Covers a belt drive under a robot's outer arm. Datum: the tool shaft's axis on the arm's underside, x toward the elbow, mm.
- Belt tunnel in the arm: 40 either side of the axis at the shaft, widening toward the elbow, ending at x 238.
- M4 threads at (0, ±42.5), (133, ±53) and (245, 0).
- Hanging below the underside: a turning pulley at the shaft, Ø69 with its belt to 6 deep and Ø58 to 21; a turning rubber ring, Ø38, to 42; a small pulley, Ø37, to 10.8 at x 194.
- The Ø25 shaft slides through. Its Ø38 collar rises to 44 deep, and in a fault to about 34.
- When the arm folds, the inner arm passes 25 below; stay within 20 deep beyond x 150.
- Keep fingers out (IP20).
- Dry factory; 800 a year.

What hangs below the arm sets the depth, place by place, and such a stepped shell is a moulding. White ABS with 2.5 mm walls needs no paint.

Over the small pulley the tray is 15 mm deep, 12.5 inside, which clears the pulley's screw by 1.7 mm and the folding arm by 10. Toward the shaft a wedge slopes down to 25 mm. Its floor is level under the Ø58 pulley, with 1.5 mm to spare.

A nozzle, Ø55, goes down to 40 mm round the rubber ring. Its 40 mm hole clears the ring by about 1 mm and leaves 7.5 mm round the shaft, too narrow for a finger.

Five lugs take the M4 screws. Each head bears on 3 mm of plastic next to the arm, at the bottom of a deep recess, so it does not stand out below. Walls draw at 2°, and the gate is on the hidden rim.

The part in FreeCAD (millimetres):

```python
"""Lower cover. Its origin lies on the elbow's axis, in the arm's underside; the tool shaft's axis is at x = -400."""

import math
import FreeCAD as App
import Part
from FreeCAD import Vector

ARM2 = 400
M4_CLEAR, M4_COUNTERBORE = 4.5, 8


def both_sides(*points):
    return [(x, side * y) for x, y in points for side in (1, -1)]


def tan(angle):
    return math.tan(math.radians(angle))


SHELL, SHELL_DRAFT, ROOT_R = 2.5, 2, 1  # small mouldings
ARM2_HEEL = 48
ARM2_HIP = 35
RIM_R = 1
TRAY_R, TRAY_X, TRAY_H, WEDGE_R, WEDGE_X, WEDGE_H, NOZZLE_D, NOZZLE_H, NOZZLE_BORE = 42.5, -158, 15, 35, -240, 25, 55, 40, 40
TRAY_SCREWS, TRAY_CORNER, WEDGE_EDGE, LUG_R, LUG_H, LUG_SEAT = both_sides((-ARM2, 42.5), (-267, 53)) + [(-155, 0)], 14, 2.5, 6.2, 11, 3


def taper(d, low, high, angle, at):
    """A drafted boss or core: d across at low, narrowing upward by the angle."""
    return [Part.makeCone(d / 2, d / 2 - (high - low) * tan(angle), high - low, Vector(x, y, low)) for x, y in at]


def edges_at(shape, z):
    return [e for e in shape.Edges if abs(e.CenterOfMass.z - z) < 0.001]


def moulding(body, room, holes):
    return body.cut(room).cut(holes).removeSplitter()


def front_outline(r, z, end, corner=12):
    """The plan: all that lies within r of the triangle from the shaft to the two rear corners, ended at x = end."""
    slope = math.atan2(ARM2_HIP, ARM2 + ARM2_HEEL)
    nx, ny = -math.sin(slope), math.cos(slope)
    # centre of the corner's arc
    cx = end - corner
    cy = (cx + ARM2) * math.tan(slope) + (r - corner) / math.cos(slope)
    middle = (math.pi / 2 + slope) / 2

    def points(side):
        return [Vector(x, side * y, z) for x, y in (
            (-ARM2 + r * nx, r * ny),
            (cx + corner * nx, cy + corner * ny),
            (cx + corner * math.cos(middle), cy + corner * math.sin(middle)),
            (end, cy))]

    a, b = points(-1), points(1)
    return Part.Wire([
        Part.LineSegment(a[0], a[1]).toShape(),
        Part.Arc(a[1], a[2], a[3]).toShape(),
        Part.LineSegment(a[3], b[3]).toShape(),
        Part.Arc(b[3], b[2], b[1]).toShape(),
        Part.LineSegment(b[1], b[0]).toShape(),
        Part.Arc(b[0], Vector(-ARM2 - r, 0, z), a[0]).toShape(),
    ])


def drafted_front(r, z, end, height, corner=12):
    """The plan extruded down from z, narrowing by the draft."""
    inset = height * tan(SHELL_DRAFT)
    return Part.makeLoft([front_outline(r, z, end, corner),
                          front_outline(r - inset, z - height, end - inset, corner - inset)], True, True)


def lower_cover_body(wall):
    """Tray, wedge and nozzle; the rim lies in z = 0 and the cover hangs below it."""
    rim = 1 if wall else 0
    tray = drafted_front(TRAY_R - wall, rim, TRAY_X - wall, TRAY_H - wall + rim, TRAY_CORNER - wall)
    tray = tray.makeFillet(3.5 - wall, edges_at(tray, wall - TRAY_H))

    wedge = drafted_front(WEDGE_R + 0.5 - wall, -8, WEDGE_X + 12, WEDGE_H - wall - 8)
    knee = -ARM2 + NOZZLE_D / 2 + 2
    floor = wall - WEDGE_H
    run, rise = WEDGE_X - knee, WEDGE_H - TRAY_H
    below = Part.Face(Part.makePolygon([
        Vector(knee - run, -100, floor - rise),
        Vector(knee + 2 * run, -100, floor + 2 * rise),
        Vector(knee + 2 * run, -100, floor - 2 * rise),
        Vector(knee - run, -100, floor - rise),
    ])).extrude(Vector(0, 200, 0))
    wedge = wedge.cut(below)
    wedge = wedge.makeFillet(wall / 2 if wall else WEDGE_EDGE,
                             [e for e in wedge.Edges
                              if max(v.Z for v in e.Vertexes) < 2 + wall - TRAY_H and abs(e.CenterOfMass.x - knee) > 1])
    body = tray.fuse(wedge).removeSplitter()

    nozzle = taper(NOZZLE_D - 2 * wall, wall - NOZZLE_H, -WEDGE_H + 5, -SHELL_DRAFT, [(-ARM2, 0)])
    body = body.fuse(nozzle).removeSplitter()
    # the circle where the nozzle leaves the wedge
    body = body.makeFillet(ROOT_R, [e for e in edges_at(body, floor) if e.isClosed()])
    body = body.makeFillet(wall / 2 if wall else RIM_R, edges_at(body, wall - NOZZLE_H))

    if wall:
        return body.cut(taper(2 * LUG_R + 0.8, -TRAY_H, 0, SHELL_DRAFT, TRAY_SCREWS))
    return body.fuse(taper(2 * LUG_R - 0.8, -LUG_H, 0, -SHELL_DRAFT, TRAY_SCREWS)).removeSplitter()


def lower_cover_solids():
    holes = taper(NOZZLE_BORE, -NOZZLE_H - 1, -NOZZLE_H + SHELL + 1, 1, [(-ARM2, 0)])
    holes += taper(M4_COUNTERBORE + 0.5, -TRAY_H - 1, -LUG_SEAT, 1, TRAY_SCREWS)
    holes += taper(M4_CLEAR + 0.2, -LUG_SEAT - 1, 0.5, 1, TRAY_SCREWS)
    return lower_cover_body(0), lower_cover_body(SHELL), holes


result = moulding(*lower_cover_solids())
Part.show(result)
```
